This is the floor of a shallow tackle tray in a fishing seat box. The tray is built round it from four extruded aluminium walls.

Requirements:
- The walls' inner faces are 427 mm apart one way and 262 mm the other.
- Each wall has a groove along its lower inside edge, 1.5 mm high and 4 mm deep. The groove bottoms are therefore 435 and 270 mm apart.
- The floor must be held by the grooves alone and must not stop the walls from closing up at the corners.
- It carries up to 3 kg of winders and tackle, spread out, and should not sag by more than about 3 mm.
- Wet tackle lies on it all day.
- 3,000 a year, with no press for forming sheet.

With the grooves doing the holding, the floor can be a plain flat panel: 434 x 269 mm, laser cut from 1.2 mm 5052-H32 and anodised black against wet tackle.

It is 0.5 mm short of the groove's bottom on every side, so the walls meet at the corners before they touch it. It still lies 3.5 mm deep in each groove. The 1.2 mm sheet leaves 0.3 mm of the groove's height for the anodising and for a panel that isn't quite flat. The corners have a 2 mm radius.

Taken as a strip across the 262 mm span, with no help from the end walls, it sags under 30 N by 5 x 30 x 262³ / (384 x 70,000 x 61.5) = 1.6 mm. That is within the limit, so it needs no folds or ribs.

CAD program (CadQuery, mm):

```python
"""Tray floor."""

import cadquery as cq

UNIT_W = 445
UNIT_D = 280
WALL_T = 9
GROOVE_DEPTH = 4
PANEL_T = 1.2
PANEL_PLAY = 0.5
PANEL_IN = WALL_T - GROOVE_DEPTH + PANEL_PLAY

length = UNIT_W - 2 * PANEL_IN

sheet = (
    cq.Workplane("XY")
    .box(length, UNIT_D - 2 * PANEL_IN, PANEL_T, centered=(True, True, False))
    .edges("|Z")
    .fillet(2)
)

result = sheet
```
